- Shop staff turn it by 90° to lock or free a robot's litter drawer.
- It sits in a round cup in the drawer's front: 31 mm across at the floor, 10.5 mm deep in the middle and, as the front is curved, 9.8 mm at its left and right. Datum: the cup's floor, on the axis. Customers brush past, so nothing may stand more than 2 mm out of the cup.
- A 10.4 mm hole leads through the cup's floor.
- Behind it, a latch cam 4 mm thick starts 3.2 mm from the datum. Its square hole is 7.75 mm wide.
- A 2.9 mm tapping screw with a washer enters from behind and must clamp the cam firmly.
- A firm hand twists with about 1 N m against the end stops.
- 1,000 a year.

Since the knob may hardly leave its cup, the grip lies inside its own outline. It is a dished disc 30 mm across, 0.5 mm clear of the cup all round, with a bar across the dish.

The bar is 4 mm thick and stands 8.5 mm above the dish's floor, enough for finger and thumb, yet only 0.5 mm out of the cup while it is upright and locked, and 1 mm at its ends when it lies level. It is 27.5 mm long and runs into the rim at both ends, so the rim helps to carry the twist: 1 N m is a pair of 36 N forces at its ends.

A 10.1 mm stem turns in the hole. At 3.2 mm it steps down to a 7.5 mm square, which drives the cam. The square is 3.7 mm long and ends 0.3 mm short of the cam's far face, so that the washer presses the cam against the step. If square and cam each stray by 0.1 mm in moulding, a gap of at least 0.1 mm is left. With only 0.05 mm to start from, the square could stand up to 0.15 mm proud, and the washer would clamp the square and leave the cam loose. The screw's hole is moulded blind and runs up to the bar.

ABS in a two-plate mould gives all this in one piece.

The model, in build123d:

```python
"""Knob. A dished disc with a grip bar. Its seat is z = 0; the stem, with a square for the cam, points down."""

from build123d import *

LEAST_DRAFT = 0.6
KNOB_D = 30
KNOB_SEAT_Y = -171
KNOB_STEM_D = 10
CUP_WALL = 2.5
CAM_LAND = 0.5
CAM_T = 4
CAM_SQUARE = 7.5
CUP_BACK_Y = KNOB_SEAT_Y + CUP_WALL
CAM_Y = CUP_BACK_Y + CAM_LAND + 0.2


def turned(points, plane=Plane.XY, arc=360):
    """A body of revolution about the plane's normal, from (radius, height) points; a third number rounds that corner."""
    with BuildPart() as body:
        with BuildSketch(Plane(plane.origin, x_dir=plane.x_dir, z_dir=-plane.y_dir)) as section:
            with BuildLine():
                Polyline(*[point[:2] for point in points], close=True)
            make_face()
            for r, z, blend in (point for point in points if len(point) == 3):
                fillet(section.vertices().sort_by_distance((r, z))[0], blend)
        revolve(axis=Axis(plane.origin, plane.z_dir), revolution_arc=arc)
    return body.part


def tube(outer_d, inner_d, z0, z1, plane=Plane.XY):
    return turned([(inner_d / 2, z0), (outer_d / 2, z0), (outer_d / 2, z1), (inner_d / 2, z1)], plane)


def pad(plane, at, w, h, corner, depth, draft=0):
    """A rounded rectangle on the plane, drawn out over depth; it narrows by the draft."""
    with BuildPart() as body:
        with BuildSketch(plane):
            with Locations(at):
                if w == h == 2 * corner:
                    Circle(corner)
                elif 2 * corner == h:
                    SlotOverall(w, h)
                elif 2 * corner == w:
                    SlotOverall(h, w, rotation=90)
                elif corner:
                    RectangleRounded(w, h, corner)
                else:
                    Rectangle(w, h)
        extrude(amount=depth, taper=draft)
    return body.part


def pin(plane, at, d, depth, draft=0):
    return pad(plane, at, d, d, d / 2, depth, draft)


shoulder = KNOB_SEAT_Y - CAM_Y
with BuildPart() as knob:
    add(turned([(0, 0), (KNOB_D / 2, 0), (KNOB_D / 2 - 0.2, 10), (KNOB_D / 2 - 1.8, 10), (KNOB_D / 2 - 3, 2.5, 1), (0, 2.5)]))
    add(pad(Plane.XY.offset(2), (0, 0), 4, KNOB_D - 2.5, 0, 9, 2))
    add(pin(Plane.XY, (0, 0), KNOB_STEM_D + 0.1, shoulder - CAM_T + 0.3, LEAST_DRAFT))  # ends short of the cam's far face, so that the washer clamps the cam
    add(tube(2 * KNOB_STEM_D, 0, -10, shoulder) - pad(Plane.XY.offset(shoulder), (0, 0), CAM_SQUARE, CAM_SQUARE, 0, -8, LEAST_DRAFT), mode=Mode.SUBTRACT)
    add(pin(Plane.XY.offset(2.1), (0, 0), 2.2, -12, -LEAST_DRAFT), mode=Mode.SUBTRACT)

result = knob.part
```
